All lines of an overhead robot end in one box on top of its base plate.

Datum: the robot's upright axis, at the plate's top.

- Room: 260 mm wide between two roof members, back to 145 mm behind the axis, 80 mm high with lid.
- Front: four M20 × 1.5 sockets with 9 mm of thread and 28 mm flanges, and one M12 × 1 air union, all in one row.
- Below: a 62 mm hole in the plate, on the axis. Through it pass three 8 mm cables, three 6 mm cables and a 6 mm hose. An M16 × 1.5 socket with 9 mm of thread points down in its middle.
- Inside: a circuit board, 190 × 50 mm, on six M3 screws.
- An earth screw for each socket, and one outside for a strap to the plate.
- The plate is steel, 19.8 mm thick, and can be tapped.
- IP54, with a lid that opens for service. 100 a year.

At 100 a year a casting tool would not pay, and thin sheet could not hold the threads. The box is milled from 6061 plate: 230 × 280 mm and 55 high, which leaves 15 mm to each roof member.

Walls and floor are 14 mm. At the rim this gives an 8 mm land, where the lid seats on metal and its M4 screws go in. Inside the land a step 2 mm deep takes a gasket, so the metal sets the squeeze. The five front threads are cut straight into the wall, 42 mm apart, which leaves 14 mm between the flanges.

Under the floor a pocket, 77 mm square and 4 mm deep, holds a rubber seal around all the lines. The 10 mm left above it takes the downward socket's 9 mm thread. Each cable and the hose has its own hole, 1 mm larger than the line. The threads for board and earth screws are blind, about 11 mm deep, so they open no path for water. The four M5 screws that hold the box to the plate do pass through the floor, outside the seal, so each has a bonded sealing washer under its head.

CAD program (build123d, mm):

```python
"""Terminal box."""

from math import cos, radians, sin
from build123d import *

MOUNT_ANGLES, YAW = (-30, 90, 210), 10  # the robot hangs a little askew of its three mounts
ARM_ANGLES = [a + YAW for a in MOUNT_ANGLES]  # right, rear and left arm, seen from above
BOX_WIDTH, BOX_FRONT, BOX_BACK, BOX_HEIGHT, BOX_CORNER = 230, -170, 110, 55, 12
BOX_WALL, BOX_FLOOR, BOX_LAND, BOX_THREAD = 14, 14, 8, 9  # the lid seats on the land, outside its gasket
BOX_EARTH_Y = -95
BOX_STRAP = (80, BOX_BACK, BOX_FLOOR)
BOX_DEPTH, BOX_Y = BOX_BACK - BOX_FRONT, (BOX_BACK + BOX_FRONT) / 2
BOX_SCREWS = [(x, y) for x in (-92, 92) for y in (-76, 20)]
LID_SCREWS = [(x * (BOX_WIDTH - BOX_LAND) / 2, BOX_Y + y * 70) for x in (-1, 1) for y in (-1, 1)] + [(x * 63, BOX_Y + y * (BOX_DEPTH - BOX_LAND) / 2) for x in (-1, 1) for y in (-1, 1)]
SOCKETS_X = (0, 84, -84, 42)
AIR_X = -42
SOCKET_HEIGHT = 32
GASKET_SET = 2
SEAL = 76
SEAL_CORNER = 20
SEAL_PLAY = 0.5
SEAL_SET = 4
POWER_CABLE = 8
ENCODER_CABLE = 6
HOSE = 6
RISER_RADIUS, RISER_SIDE, RISER_PLAY = 21, 7, 1  # where the lines rise through the seal and the box's floor
LINE_SOCKET_THREAD = 16
BOARD_Y = 68
BOARD_SCREWS = [(x, y) for x in (-90, 0, 90) for y in (-20, 20)]
BOARD_PLUGS_X = (-48, 72, -72, 48)
PITCH = {3: 0.5, 4: 0.7, 5: 0.8, 6: 1, 8: 1.25, 10: 1.5, 12: 1.75, 16: 2}
CORE = {3: 2.5, 4: 3.3, 5: 4.2, 6: 5, 8: 6.8, 10: 8.5, 12: 10.2, 16: 14}
CLEAR = {3: 3.4, 4: 4.5, 5: 5.5, 6: 6.6, 8: 9}
LID_THREAD = 9
DOWN = (Align.CENTER, Align.CENTER, Align.MAX)


def polar(radius, angle):
    return radius * cos(radians(angle)), radius * sin(radians(angle))


def turned_by(point, angle):
    return tuple(Vector(*point).rotate(Axis.Z, angle))[:2]


def facing(origin, way):
    """A place whose z points along way."""
    return Location(Plane(origin, z_dir=way))


def bore(diameter, depth):
    Cylinder(diameter / 2, depth, align=DOWN, mode=Mode.SUBTRACT)


def drilled_for(size, depth):
    """A blind hole goes three pitches past its thread."""
    return depth + 3 * PITCH[size]


def tapped(size, depth):
    bore(size, depth)
    bore(CORE[size], drilled_for(size, depth))


POWER_RISERS = [turned_by((RISER_RADIUS, RISER_SIDE), a - 60) for a in ARM_ANGLES]
ENCODER_RISERS = [turned_by((RISER_RADIUS, -RISER_SIDE), a - 60) for a in ARM_ANGLES]
HOSE_RISER = polar(RISER_RADIUS, ARM_ANGLES[2])
RISERS = [*((p, POWER_CABLE) for p in POWER_RISERS), *((p, ENCODER_CABLE) for p in ENCODER_RISERS), (HOSE_RISER, HOSE)]
LEAD_SIDES = [5.5 if plug_x > x else -5.5 for x, plug_x in zip(SOCKETS_X, BOARD_PLUGS_X)]  # the backup lead leaves its socket on this side, the earth wire on the other
BOX_EARTHS = [(x - side, BOX_EARTH_Y) for x, side in zip(SOCKETS_X, LEAD_SIDES)]
SPACERS = [(x, BOARD_Y + y) for x, y in BOARD_SCREWS]


def box_outline(inset=0):
    with BuildSketch() as flat:
        with Locations((0, BOX_Y)):
            RectangleRounded(BOX_WIDTH - 2 * inset, BOX_DEPTH - 2 * inset, BOX_CORNER)
    return flat.face()


def seal_outline(play=0):
    with BuildSketch() as flat:
        RectangleRounded(SEAL + 2 * play, SEAL + 2 * play, SEAL_CORNER + play)
    return flat.face()


with BuildPart() as box:
    extrude(box_outline(), BOX_HEIGHT)
    extrude(Pos(0, 0, BOX_FLOOR) * box_outline(BOX_WALL), BOX_HEIGHT, mode=Mode.SUBTRACT)
    extrude(Pos(0, 0, BOX_HEIGHT) * box_outline(BOX_LAND), -GASKET_SET, mode=Mode.SUBTRACT)
    extrude(seal_outline(SEAL_PLAY), SEAL_SET, mode=Mode.SUBTRACT)
    with Locations((0, 0, BOX_FLOOR)):
        bore(LINE_SOCKET_THREAD, BOX_FLOOR)  # M16 x 1.5
        with Locations(*BOX_SCREWS):
            bore(CLEAR[5], BOX_FLOOR)
        for place, size in RISERS:
            with Locations(place):
                bore(size + RISER_PLAY, BOX_FLOOR)
        for size, places in ((3, SPACERS), (4, BOX_EARTHS)):
            with Locations(*places):
                tapped(size, BOX_THREAD)
    with Locations(facing(BOX_STRAP, (0, 1, 0))):
        tapped(4, BOX_THREAD)
    with Locations(Pos(0, 0, BOX_HEIGHT)), Locations(*LID_SCREWS):
        tapped(4, LID_THREAD)
    for size, places in ((20, SOCKETS_X), (12, [AIR_X])):  # M20 x 1.5 and M12 x 1
        with Locations(*[facing((x, BOX_FRONT, SOCKET_HEIGHT), (0, -1, 0)) for x in places]):
            bore(size, BOX_WALL + 2)

result = box.part
```
